Where a hydraulic cylinder's rod eye is pinned between two welded arms, something must keep the eye in the middle. The eye is 22 mm wide and 34 mm across, the arms' inner faces are 42 mm apart, and a 16 mm pin passes through all three. One piece goes on each side of the eye; it sees only side rubbing as the arms swing through 40°, since the cylinder's 12.9 kN passes through the pin. The joint works under silty water, and 160 pieces are needed a year.

There are 10 mm between the eye and each arm. A plain ring 9.2 mm long fills that and leaves 0.8 mm a side, so arms that have drawn in slightly during welding still take the eye and both rings.

The ring carries no cylinder load, so ordinary 304 is enough, and it doesn't rust onto the pin. It is turned from bar and parted off.

The bore is 16.25 mm, loose on the 16 mm pin: the ring only has to hang there, and the fitter pushes the pin through without lining it up exactly. The outside is 25 mm, smaller than the 34 mm eye, which leaves a face 3.4 mm wide to rub on between the chamfers. Both ends are chamfered 0.5 mm inside and out, so either end can go first.

The part in CadQuery (millimetres):

```python
"""Rod spacer."""

import cadquery as cq

LEAD = 0.5
ARM_V = 21
PIN_D = 16
ROD_EYE_W = 22

outside = 25
bore = PIN_D + 0.25
length = ARM_V - ROD_EYE_W / 2 - 0.8

sleeve = (
    cq.Workplane("XY")
    .circle(outside / 2)
    .circle(bore / 2)
    .extrude(length)
    .faces("|Z")
    .edges()
    .chamfer(LEAD)
)

result = sleeve
```
